Wanted: the hood over the batteries and lift motor of a walking trainer. You design top and long sides; the two end plates are separate and will be welded in.

Datum: column axis on the deck's top; y points away from the column, whose face is at y = 55 and needs 3 mm for a foam seal. The deck ends at y = 385. Two beams run along it, their tops level with the deck, each 45 mm wide and centred at x = ±94. Rivet nuts M4 sit in them at (98, 370), (-98, 370) and (-98, 80), with heads 1 mm proud.

Inside: a motor 56 mm in diameter at x = 18, z = 90, out to y = 150; batteries and their straps, 140 mm wide, out to y = 364; leads up to z = 136. It must come off for battery changes and stand wiping and the odd knock. 300 a year, with no money for moulds.

With no mould allowed, folded sheet is the way: 1.2 mm DC01, with top, both sides and both feet from one laser-cut blank. The feet are folded first, while the press can still reach them.

The hood is 178 mm wide, so its sides come down on the beams, clear of the batteries. Feet of 15 mm turn outward, where a screwdriver reaches the screws from above. It runs 322 mm, from y = 58 to 380: past the battery straps, with 3 mm left for the column's seal and 5 mm to the deck's end. The top is 158 mm above the deck, which leaves about 20 mm over the leads.

The sides are made 1 mm shorter than that height, because the feet lie on the rivet nuts' heads and not on the beams. Three 5.5 mm holes give the M4 screws room for the weldment's errors. The finished box is powder coated.

CAD program (CadQuery, mm):

```python
"""Battery box. The middle of the top's outer face is the origin: y = 219, z = 158 from the brief's datum, with all axes the same way. BOX_SCREWS is measured from that datum, but with the sign of y turned."""

import cadquery as cq

BOX_W, BOX_L, BOX_H, BOX_Y, BOX_FOOT = 178, 322, 158, 58, 15
BOX_T = 1.2
BOX_SCREWS = [(98, -370), (-98, -370), (-98, -80)]
RIVET_HEAD = 1

BOX_MID = BOX_Y + BOX_L / 2
BOX_BEND, BOX_SIDE = 2 * BOX_T, BOX_H - RIVET_HEAD


def foot_holes(side):
    return [(x, side * (y + BOX_MID)) for x, y in BOX_SCREWS]


BATTERY_HOLES = foot_holes(-1)

box = (
    cq.Workplane("XZ")
    .moveTo(0, 0)
    .lineTo(BOX_W / 2 - BOX_BEND, 0)
    .tangentArcPoint((BOX_BEND, -BOX_BEND))
    .lineTo(BOX_W / 2, -BOX_SIDE + BOX_BEND)
    .tangentArcPoint((BOX_T, -BOX_T))
    .lineTo(BOX_W / 2 + BOX_FOOT, -BOX_SIDE + BOX_T)
    .lineTo(BOX_W / 2 + BOX_FOOT, -BOX_SIDE)
    .lineTo(BOX_W / 2 + BOX_T, -BOX_SIDE)
    .tangentArcPoint((-BOX_BEND, BOX_BEND))
    .lineTo(BOX_W / 2 - BOX_T, -BOX_BEND)
    .tangentArcPoint((-BOX_T, BOX_T))
    .lineTo(0, -BOX_T)
    .close()
    .extrude(BOX_L / 2, both=True)
    .mirror("YZ", union=True)
)

screws = (
    cq.Workplane("XY", origin=(0, 0, -BOX_SIDE))
    .pushPoints(BATTERY_HOLES)
    .circle(5.5 / 2)
    .extrude(BOX_T)
)

result = box.cut(screws)
```
